For the right fin of a drone's V-tail, design the skin on its underside.

Datum: the root's leading edge, x outward along the fin, y aft. The fin is 420 long without its tip. The tail cone's stub ends at x -0.5; the separate tip begins at x 420, and its spigot is bonded 14 deep inside the skins. The fin's leading edge runs from y 0 to y 110, and its chord from 286 to 203; the section is symmetric and 11% thick. The upper skin meets this one along the nose and the trailing edge. Ribs stand at x 1, 40 and 217. From x 44 outward a control surface is hinged on a line that would run from y 200 at the root to y 252 at the tip; an upright web stands 16 ahead of it.

A servo comes out through this side on a flush cover of 81.5 × 63.5 with 5.5 corners, centred at x 156, y 139, its long side along the hinge.

Air load on the whole fin is about 25 N. Weather: rain, sun, -20 to 45 °C. Sixty a year. It sits far aft, so keep it light.

25 N over about 0.1 m² is only 0.25 kPa, so weight decides: a 1.1 mm ASA skin of about 80 g. It is formed over a tool with the fin's inner shape, routed and painted. ASA bears sun and rain, and a single tool covers 60 a year.

The skin is half of the symmetric section, split on the plane through nose and trailing edge, so it lifts off the tool. The other skin is bonded to it there, and the ribs and web to its inside.

For the control surface it is cut back to 8 mm ahead of the hinge line. That leaves 8 mm of skin behind the web, whose edge is bonded to it. Inboard of x 44 it keeps its full chord.

The servo's opening is 82.5 × 64.5 with 6 mm corners, turned with the hinge, so the cover has 0.5 mm all round. Both ends stop 0.5 short of the fin's 420, which leaves 1 mm to the tail cone and 0.5 mm to the tip.

CAD program (CadQuery, mm):

```python
"""Right lower fin skin. It is the left one mirrored, so outward along the fin is -x here."""

import math
import cadquery as cq

SEAM = 0.5  # gap between panels that come apart
SKIN = 1.1
TRAILING_EDGE = 2.8

# The fin in its own frame: x along the span, y aft, z up
ROWS = [(125, 742, 286), (545, 852, 203)]  # x, leading edge y, chord: at the root, at the skin's end
THICKNESS = 0.11  # of the chord
HINGE = 0.7  # of the chord
CUT_OUT = 169  # x where the control surface begins
HORN = 290  # x of the linkage

SKIN_SET = 8
LINK = 90
SERVO = (20, 40.4, 36.7)
SERVO_AXIS = 10.1
SERVO_MID = SERVO[1] / 2 - SERVO_AXIS
COVER = (82, 64)
COVER_SHIFT = -19


def panel_row(x):
    """Leading edge and chord at x."""
    root, end = ROWS
    return [a + (b - a) * (x - root[0]) / (end[0] - root[0]) for a, b in zip(root[1:], end[1:])]


def foil_heights(chord, s):
    """Underside and top of the section at the fraction s of the chord."""
    depth = 10 * THICKNESS * chord * (0.2969 * math.sqrt(s) - 0.126 * s - 0.3516 * s**2 + 0.2843 * s**3 - 0.1036 * s**4) + TRAILING_EDGE * s  # NACA four-digit thickness
    return -depth / 2, depth / 2


def foil(x, inset=0):
    """The fin's section at x, set in by a wall."""
    edge, chord = panel_row(x)

    def point(u):
        return cq.Vector(u * u * chord, foil_heights(chord, u * u)[u > 0])

    def inner(u):
        way = (point(u + 1e-4) - point(u - 1e-4)).normalized()
        return point(u) + cq.Vector(way.y, -way.x) * inset

    end = math.sqrt(1 - TRAILING_EDGE / 2 / chord)
    steps = [-end * k / 10 for k in range(10, 0, -1)] + [end * k / 14 for k in range(15)]
    points = [inner(u).toTuple()[:2] for u in steps]
    top = points[-1][1]
    points[-1] = (end * end * chord, top)
    points[0] = (end * end * chord, -top)
    return (
        cq.Workplane("YZ", origin=(x, edge, 0))
        .spline(points, parameters=[u + 1 for u in steps])
        .threePointArc((chord - inset, 0), points[0])
        .close()
        .val()
    )


def panel_body(inner, outer, inset=0):
    return cq.Workplane(obj=cq.Solid.makeLoft([foil(inner, inset), foil(outer, inset)], True))


def hinge_point(x):
    edge, chord = panel_row(x)
    return cq.Vector(x, edge + HINGE * chord, 0)


def hinge_place(x):
    """A place on the hinge line: x runs outward along it, y aft."""
    return cq.Plane(origin=hinge_point(x), xDir=hinge_point(x + 100) - hinge_point(x), normal=(0, 0, 1))


def make_left_lower_fin_skin():
    """The lower skin of the left fin, lying on the plane of its joint, with its origin at the root's leading edge."""
    (root, nose, _), (end, _, _) = ROWS
    skin = panel_body(root - 5, end + 5).cut(panel_body(root - 6, end + 6, SKIN))
    skin = skin.intersect(
        cq.Workplane(origin=(root + SEAM, nose - 20, -60)).box(end - root - 2 * SEAM, 450, 60, centered=False)
    )

    # What is routed out of the skin
    inner, outer = (hinge_place(x).toWorldCoords((0, -SKIN_SET)) for x in (CUT_OUT, end + 20))
    control_surface = (
        cq.Workplane()
        .polyline([(CUT_OUT, inner.y), (outer.x, outer.y), (outer.x, outer.y + 120), (CUT_OUT, inner.y + 120)])
        .close()
        .extrude(60, both=True)
        .edges("|Z")
        .fillet(3)
    )
    cover = (
        cq.Workplane(hinge_place(HORN))
        .center(COVER_SHIFT, SERVO_MID - LINK)
        .rect(COVER[0] + SEAM, COVER[1] + SEAM)
        .extrude(60, both=True)
        .edges("|Z")
        .fillet(6)
    )
    return skin.cut(control_surface).cut(cover).translate((-root, -nose, 0))


left = make_left_lower_fin_skin()

result = left.mirror("YZ")
```
